Design the removable tray of a laboratory shaker. Datum: centre of its underside, x right, y back, z up, mm.

It rests on four seats, 20 wide, at x ±121 to ±126, y ±84, on upright lugs with outer faces at x ±129.7. M4 thumb screws with 12 mm hubs enter the lugs at y ±84, z −10, and the tray must lift off with these only loosened. Keep above z −20.

On it lies a mat, 244 × 244 × 2. Three padded bars, 259.2 long and 23 across, run front to rear, with 0.4 of play at each end. Knobs clamp them from outside: M5 studs, 8 mm collars, 15.5 mm hubs. At z 55 the bars must slide over 200 mm. They must also fit near the floor, for plates 14 high.

Load: 20 N down, 15 N sideways on a bar. Washed often. 3,000 a year.

Light and washable points to anodised aluminium; 5052 folds well at 2 mm. Laser and press brake make it without press tools.

The front and rear walls stand 260 mm apart inside, which gives the bars their play, and each springs inwards as a knob tightens. A flared 16 mm lip stiffens its top.

At z 55 a slot of 222 × 10.5 mm gives the 8 mm collars 214 mm of travel. Below it, ten upright slots of 31 × 8.5 mm let a bar sit as low as 17.5 mm, so that its foam passes 2 mm above the mat. They stand at 21.2 mm pitch, and 5 mm of wall remains between them and the long slot.

Each side has a skirt, 18 mm deep, which drops outside the lugs. Its slots are 4.8 mm wide and open downwards, so the tray lifts off loosened screws. Their mouths flare to 12.8 mm to find the threads again.

The part in CadQuery (millimetres):

```python
"""Tray."""

import math

import cadquery as cq

DRIVE_Z = 75
POST_L = 20
SHEET, BEND_R = 2, 2
CARRIER_Z = DRIVE_Z + POST_L
LUG_Y = 84
THUMB_Z = 10
TRAY_Z, TRAY_W, TRAY_D, TRAY_H = 115, 256, 264, 71
FLARE, FLARE_ANGLE, FLARE_R = 16, 55, 12
RAIL, RAIL_Z = (222, 10.5), 55
SLOT, SLOT_Z, SLOT_PITCH, SLOTS = (31, 8.5), 29, 21.2, 10
SKIRT_L = 204
SKIRT_H = 18
FORK_W = 4.8
FORK_LEAD = 4

SKIRT_X = TRAY_W / 2 + BEND_R + SHEET / 2
FORK_Z = CARRIER_Z + THUMB_Z - TRAY_Z


def at_height(*heights):
    """A filter for edges centred at one of the heights."""
    return lambda e: any(abs(e.Center().z - z) < 0.01 for z in heights)


def wall_slots():
    """The slots of both tray walls, with heights measured up from the tray's underside."""
    return (
        cq.Workplane("XZ")
        .center(0, RAIL_Z)
        .slot2D(*RAIL)
        .center(0, SLOT_Z - RAIL_Z)
        .rarray(SLOT_PITCH, 1, SLOTS, 1)
        .slot2D(*SLOT, 90)
        .extrude(TRAY_D, both=True)
    )


def skirt():
    """The side skirt at +x, with a root that lies in the tray's floor."""
    inner, outer = SKIRT_X - SHEET / 2, SKIRT_X + SHEET / 2
    root = TRAY_W / 2 - 5
    return (
        cq.Workplane("XZ")
        .polyline([(root, 0), (inner, 0), (inner, -SKIRT_H), (outer, -SKIRT_H), (outer, SHEET), (root, SHEET)])
        .close()
        .extrude(SKIRT_L / 2, both=True)
        .edges("|Y and >X and >Z")
        .fillet(BEND_R + SHEET)
        .edges(cq.selectors.NearestToPointSelector((inner, 0, 0)))
        .fillet(BEND_R)
        .edges("|X and <Z")
        .fillet(4)
    )


def forks():
    """The flared slots of the skirts, with heights measured likewise; they clear the thumb screws' threads."""
    points = [(y, -SKIRT_H) for y in (-LUG_Y, LUG_Y)]
    slots = (
        cq.Workplane("YZ")
        .pushPoints(points)
        .slot2D(2 * (SKIRT_H + FORK_Z + 3), FORK_W, 90)
        .extrude(TRAY_W, both=True)
    )
    leads = (
        cq.Workplane("YZ")
        .pushPoints(points)
        .polygon(4, FORK_W + 2 * FORK_LEAD)
        .extrude(TRAY_W, both=True)
    )
    return slots.union(leads)


# Section of one wall, from the underside up around the flare and down to the floor
angle = math.radians(FLARE_ANGLE)
outer, inner = TRAY_D / 2, TRAY_D / 2 - SHEET
tip_y = (TRAY_D - SHEET) / 2 + FLARE * math.sin(angle)
tip_z = TRAY_H + FLARE * math.cos(angle)
dy, dz = SHEET / 2 * math.cos(angle), SHEET / 2 * math.sin(angle)
miter = SHEET / 2 * math.tan(angle / 2)
side = [
    (outer, 0),
    (outer, TRAY_H - miter),
    (tip_y + dy, tip_z - dz),
    (tip_y - dy, tip_z + dz),
    (inner, TRAY_H + miter),
    (inner, SHEET),
]

tray = (
    cq.Workplane("YZ")
    .polyline(side + [(-y, z) for y, z in reversed(side)])
    .close()
    .extrude(TRAY_W / 2, both=True)
)
tray = tray.edges("|X").filter(at_height(0, TRAY_H + miter)).fillet(BEND_R + SHEET)
tray = tray.edges("|X").filter(at_height(SHEET, TRAY_H - miter)).fillet(BEND_R)
tray = tray.edges().filter(at_height(tip_z)).fillet(FLARE_R)
tray = tray.cut(wall_slots())

# Side skirts with open slots for the thumb screws
tray = tray.union(skirt()).union(skirt().rotate((0, 0, 0), (0, 0, 1), 180))
tray = tray.cut(forks())

result = tray
```
